On the outside of a robot's upper arm, cables run along three open windows. This part covers both. X runs along the arm from the shoulder axis, Y across, Z out from the arm's face.

- Windows: 64 wide, between X 205 and 715.
- M6 threads at X 238 and 684, Y ±64.
- The arm is 176 wide between X 225 and 680, and wider beyond.
- Keep clear of round recesses: 174 across at X 0, 142 across at X 880.
- A 25 mm conduit is clipped at X 185 and 735, Y 10, Z 14, with an 11 mm cable beside it at Y 29. Between the clips the conduit dips through the first and last windows into the hollow arm, down to Z -29; the 11 mm cable stays on the arm's face. Both leave at each end: past X 90, Y 40, Z 35, and past X 772, Y 13, Z 21.
- It moves with the arm, so weight counts. It meets knocks, weld spatter and oil mist.
- The outward side is free.
- 100 a year.

The cables need height only where they leave. So the cover is a low crown, 23 high, with a hood of up to 46 at each end that sinks back into the crown.

Weld spatter would mark or melt a plastic shell, and a mould would not pay for 100 a year. I cast it in A356 with a 4 mm wall, on one core. Sloping sides and leaning hood ends let the pattern draw.

The rim follows the arm: about 80 either side in the middle, wider toward the ends, and notched round both recesses. The hood mouths stand near X 127 and 760, beyond the clips, so the conduit is already held where it passes out.

Four bosses take M6 screws. Their heads are sunk to 9 above the arm's face, so the screws stay short and nothing stands out of the crown. Only the rim is faced and the holes counterbored.

The model, in CadQuery:

```python
"""Arm cover."""

import math
import cadquery as cq

DRAFT = 1.5
CLEAR = {3: 3.4, 4: 4.5, 5: 5.5, 6: 6.6, 8: 9, 10: 11, 12: 13.5}
SINK = {4: 8, 5: 10, 6: 11, 8: 15, 10: 18, 12: 20}
COVER_WALL, COVER_SEAT, COVER_BOSS = 4, 9, 18
COVER_RIM = [(134, 0, 176, 0), (128, 26, 177, 8), (110, 48, 179, 15), (94, 68, 182, 21), (100, 89, 187, 26), (130, 95, 196, 31), (175, 87, 215, 34), (235, 81, 255, 34),
             (340, 80, 345, 34), (450, 80, 450, 34), (560, 80, 555, 34), (660, 80, 640, 34), (730, 84, 678, 34), (775, 88, 696, 31), (799, 83, 704, 26),
             (801, 66, 709, 21), (784, 48, 712, 15), (764, 26, 714, 8), (756, 0, 715, 0)]
COVER_CROWN = [(-5, -0.025), (4, 0.02), (11, 0.14), (17, 0.36), (21, 0.66), (23, 1)]  # height, share of the way from rim to top
HOODS = [(127, 250), (760, 640)]  # mouth and tail, along the arm
HOOD_ROWS = [(0, 56, 46), (0.3, 53, 42), (0.65, 45, 32), (1, 32, 17)]  # share of the length, half width, height


def pairs(*spots):
    """Each spot and its image across the x axis."""
    return [(x, side * y) for x, y in spots for side in (1, -1)]


COVER_SPOTS = pairs((238, 64), (684, 64))


def cover_contour(z, share, wall=0):
    """The cover's outline at a height."""
    half = [(x0 + (x1 - x0) * share, y0 + (y1 - y0) * share) for x0, y0, x1, y1 in COVER_RIM]
    ring = [cq.Vector(x, y, z) for x, y in half + [(x, -y) for x, y in half[-2:0:-1]]]
    along = [(b - a).normalized() for a, b in zip(ring[-1:] + ring, ring[1:] + ring[:1])]
    inward = [cq.Vector(d.y, -d.x, 0) for d in along]
    steps = [math.dist(a, b) ** 0.8 for a, b in zip(COVER_RIM, COVER_RIM[1:])]
    knots = [sum((steps + steps[::-1])[:k]) for k in range(len(ring) + 1)]
    spline = cq.Edge.makeSpline([p + n * wall for p, n in zip(ring, inward)], periodic=True, parameters=knots)
    return cq.Wire.assembleEdges([spline])


def hood(mouth, tail, wall=0):
    """The hood over the conduit: a rounded trapezoid that sinks into the crown."""
    sections = []
    for share, half, high in HOOD_ROWS:
        x = mouth + (tail - mouth) * share + math.copysign(2.5 * wall, mouth - tail) * (share == 0)
        foot, top = half - 1.2 * wall, half - 0.55 * high - 0.6 * wall
        lean = math.copysign(2 * DRAFT, tail - mouth) * (1 - 2 * share)
        leaning = cq.Location(cq.Vector(x, 0, 0), cq.Vector(0, 1, 0), lean) * cq.Location(cq.Plane.named("YZ"))
        trapezoid = cq.Wire.makePolygon(
            [cq.Vector(-foot - 2.2, -4 - wall, 0), cq.Vector(foot + 2.2, -4 - wall, 0), cq.Vector(top, high - wall, 0), cq.Vector(-top, high - wall, 0)],
            close=True,
        )
        shoulders = [v for v in trapezoid.Vertices() if v.Center().y > 0]
        sections.append(trapezoid.fillet2D(0.45 * half - wall, shoulders).moved(leaning))
    return cq.Workplane(obj=cq.Solid.makeLoft(sections))


def cover_casting():
    body = cq.Workplane(obj=cq.Solid.makeLoft([cover_contour(z, share) for z, share in COVER_CROWN]))
    for ends in HOODS:
        body = body.union(hood(*ends))
    return body


def cover_room():
    levels = [(z - COVER_WALL * abs(z) / COVER_CROWN[-1][0], share, COVER_WALL) for z, share in COVER_CROWN]
    room = cq.Workplane(obj=cq.Solid.makeLoft([cover_contour(*level) for level in levels]))
    for ends in HOODS:
        room = room.union(hood(*ends, COVER_WALL))
    bosses = (
        cq.Workplane("XY", origin=(0, 0, 30))
        .pushPoints([(x, y + math.copysign(10, y)) for x, y in COVER_SPOTS])
        .slot2D(20 + COVER_BOSS + 2, COVER_BOSS + 2, 90)
        .extrude(-40, taper=2)
    )
    return room.cut(bosses)


crown_top = COVER_CROWN[-1][0]
below = cq.Workplane("XY", origin=(0, 0, -20)).box(1000, 300, 20, centered=(False, True, False))

cover = (
    cover_casting()
    .cut(cover_room())
    .cut(below)
    .copyWorkplane(cq.Workplane("XY", origin=(0, 0, crown_top)))
    .pushPoints(COVER_SPOTS)
    .cboreHole(CLEAR[6], SINK[6], crown_top - COVER_SEAT)
)

result = cover
```
